Four exchangeable sample units of 3.5 kg each stand on this deck in a laboratory instrument, and each slides 30 mm across it to dock. The top face lies 70 mm above the chassis floor, between end walls 462 mm apart that meet the floor with a 2 mm inside radius; side covers screw to faces 428 mm apart. The units are centred 115 mm lengthwise and 147 mm crosswise from the middle. Under each hangs a 120 mm fan with a 42 mm hub, held by four screws on a 105 mm square, which blows upward and can be reached by hand when the unit is out. M4 screws from the end covers come through the end walls: at the rear 93 and 144 mm either side and 24 mm below the top, at the front 120 mm either side and 17 mm below. The side covers' screws sit 120 mm either side of mid-length and 43 mm below the top (M4), and 209 mm either side and 51.5 mm below (M3); their louvres pass air at mid-length and 166 mm either side, 53 mm below the top. M4 screws come up through the chassis floor 203 mm crosswise from the middle, at mid-length and 185 mm either side of it. Each docked unit is held by four M4 shoulder screws, 80 mm either side of its middle, 36 mm inward and 52 mm outward. Drawn out 30 mm, it stops on an M4 cap screw 68 mm to the right of its docked middle, seen from its own side of the instrument. Between the two rows lies a channel with circuit boards on M4 pillars, 50 mm crosswise and 20, 80 and 150 mm lengthwise either way from the middle. Its cables pass down through two 30 mm grommet holes 32 mm lengthwise from the middle, and the switch and sockets on the rear wall need an opening 96 mm wide that reaches 55 mm in from that wall. A divider between the units of each row takes two M4 screws, 100 and 190 mm crosswise from the middle and 8.5 mm to opposite sides of mid-length. Spills are likely. We build 600 instruments a year.

One bent sheet can give the floor, its height and the side faces together. The deck is an inverted channel of 2 mm DC01 steel, laser-cut, bent and powder-coated, with feet turned 19 mm inward to screw to the chassis floor.

- The channel is 457 mm long, 2.5 mm short of each end wall, so its feet stay off the 2 mm bend radius there.
- Two tabs 80 mm wide fold down at each end, 0.2 mm from the wall. The end covers' screws reach nuts in them, and so tie cover, wall and deck together. Reliefs of 2 mm beside each tab keep the bend from tearing.
- Over each fan the sheet is cut into ring slots 5.5 mm wide, too narrow for a finger. The middle 45 mm stays solid, because the hub below passes no air.
- The fan screws are countersunk, since a raised head would catch the sliding unit.

CAD program (CadQuery, mm):

```python
"""Deck, with z = 0 on the bench. The chassis floor, here called the pan, has its upper face at z = 15; the rear is at -x."""

import cadquery as cq

HALF_L, HALF_W = 233, 235  # to the outside of the end walls; to the corners
PAN_Z = 13
DECK_Z = 85
CHASSIS_W = 214
BAY_X, BAY_Y = 115, 147  # middle of a sample block
STEEL = 2
GAP = 0.2
M4 = 4
CLINCH_M3 = 4.2
CLINCH_M4 = 5.4
SIDES = (-1, 1)


def pair(a, b):
    return [(-a, b), (a, b)]


def four(a, b):
    return pair(a, -b) + pair(a, b)


FEET = four(185, 203)
PAN_SCREWS = [(0, -203), (0, 203)]
RAIL_SLOTS = [(x, 76) for x in (-167.5, 0, 167.5)]
RAIL_SCREWS = pair(120, 42)
PANEL_SCREWS = pair(209, 33.5)
REAR_SCREWS = pair(93, 61) + pair(144, 61)
FLOOR_SCREWS = pair(120, 68)
FAN = 120
FAN_BORE = 116
FAN_HOLES = four(52.5, 52.5)
FAN_SCREWS = [(x + u, y + v) for x, y in four(BAY_X, BAY_Y) for u, v in FAN_HOLES]
DECK_NOTCH = (114, 96)
GROMMET_D = 30
GROMMETS = pair(32, 0)
DIVIDER_SCREWS = [(8.5, -190), (-8.5, -100)]
DRIVER_HOLES = [(x, s * 50) for x in (20, 80, 150) for s in SIDES]
GUIDES = pair(80, 36) + pair(80, -52)
DOCK_STOP = (68, 0)


def both_rows(points):
    """Places on the base, and the same half a turn round."""
    return points + [(-x, -y) for x, y in points]


def block(length, width, bottom, top):
    """A block centred in x and y, between two heights."""
    return cq.Workplane("XY", origin=(0, 0, bottom)).box(
        length, width, top - bottom, centered=(True, True, False)
    )


GUIDE_SCREWS = both_rows([(s * BAY_X + x, y - BAY_Y) for s in SIDES for x, y in GUIDES + [DOCK_STOP]])

foot, end = PAN_Z + STEEL, HALF_L - 1.5 * STEEL - GAP
length = 2 * (HALF_L - 2 * STEEL - 0.5)  # ends short of the pan's bends
face = cq.Workplane("XY", origin=(0, 0, DECK_Z))

# keeps a finger off the fan of an empty bay
grille = cq.Sketch()
for k in range(5):
    radius = FAN_BORE / 2 - 7.5 * k
    if k == 3:  # only the three outer rings are split on the diagonals
        grille = grille.rect(FAN, 3, angle=45, mode="s").rect(FAN, 3, angle=-45, mode="s")
    grille = grille.circle(radius).circle(radius - 5.5, mode="s")
grille = grille.rect(FAN, 4, mode="s").rect(4, FAN, mode="s")

# top, side walls and the lips under them
deck = (
    block(length, 2 * CHASSIS_W, foot, DECK_Z)
    .edges("|X")
    .fillet(2 * STEEL)
    .cut(
        block(length, 2 * (CHASSIS_W - STEEL), foot + STEEL, DECK_Z - STEEL)
        .edges("|X")
        .fillet(STEEL)
    )
    .cut(block(length, 2 * 195, foot, foot + STEEL))
)

# bend reliefs
deck = deck.copyWorkplane(face).pushPoints(four(end, 120)).rect(10, 84).cutBlind(-STEEL)

# end tabs
outside = end + STEEL / 2
tab = (
    cq.Workplane("XZ")
    .moveTo(220, DECK_Z)
    .hLineTo(outside - 2 * STEEL)
    .tangentArcPoint((2 * STEEL, -2 * STEEL))
    .vLineTo(52)
    .hLineTo(outside - STEEL)
    .vLineTo(DECK_Z - 2 * STEEL)
    .tangentArcPoint((-STEEL, STEEL))
    .hLineTo(220)
    .close()
    .extrude(40, both=True)
    .translate((0, 120, 0))
)
deck = deck.union(tab.mirror("XZ", union=True).mirror("YZ", union=True))

notch = (
    cq.Workplane("XY", origin=(-HALF_L, 0, DECK_Z))
    .rect(*DECK_NOTCH)
    .extrude(-STEEL)
    .edges("|Z")
    .fillet(6)
)
deck = deck.cut(notch)

# holes in the top
deck = (
    deck.copyWorkplane(face)
    .pushPoints(FAN_SCREWS)
    .cskHole(5, 7, 90, depth=STEEL)
    .pushPoints(GUIDE_SCREWS)
    .hole(M4, STEEL)
    .pushPoints(both_rows(DIVIDER_SCREWS + DRIVER_HOLES))
    .hole(CLINCH_M4, STEEL)
    .pushPoints(GROMMETS)
    .hole(GROMMET_D, STEEL)
)

# holes in the lips
deck = (
    deck.copyWorkplane(cq.Workplane("XY", origin=(0, 0, foot + STEEL)))
    .pushPoints(FEET + PAN_SCREWS)
    .hole(CLINCH_M4, STEEL)
)

# holes in the end tabs
deck = (
    deck.copyWorkplane(cq.Workplane("YZ", origin=(5 - HALF_L, 0, 0)))
    .pushPoints(REAR_SCREWS)
    .hole(CLINCH_M4, 5)
)
deck = (
    deck.copyWorkplane(cq.Workplane("YZ", origin=(HALF_L, 0, 0)))
    .pushPoints(FLOOR_SCREWS)
    .hole(CLINCH_M4, 5)
)

# holes and slots through both side walls
deck = (
    deck.copyWorkplane(cq.Workplane("XZ", origin=(0, -HALF_W, 0)))
    .pushPoints(RAIL_SCREWS)
    .hole(CLINCH_M4, 2 * HALF_W)
    .pushPoints(PANEL_SCREWS)
    .hole(CLINCH_M3, 2 * HALF_W)
)
slots = (
    cq.Workplane("XZ")
    .pushPoints([(x, 35) for x, _ in RAIL_SLOTS])
    .rect(50, 18)
    .extrude(HALF_W, both=True)
    .edges("|Y")
    .fillet(3)
)
deck = deck.cut(slots)

# fan grilles
deck = (
    deck.copyWorkplane(face)
    .pushPoints(four(BAY_X, BAY_Y))
    .placeSketch(grille)
    .cutBlind(-STEEL)
)

result = deck
```
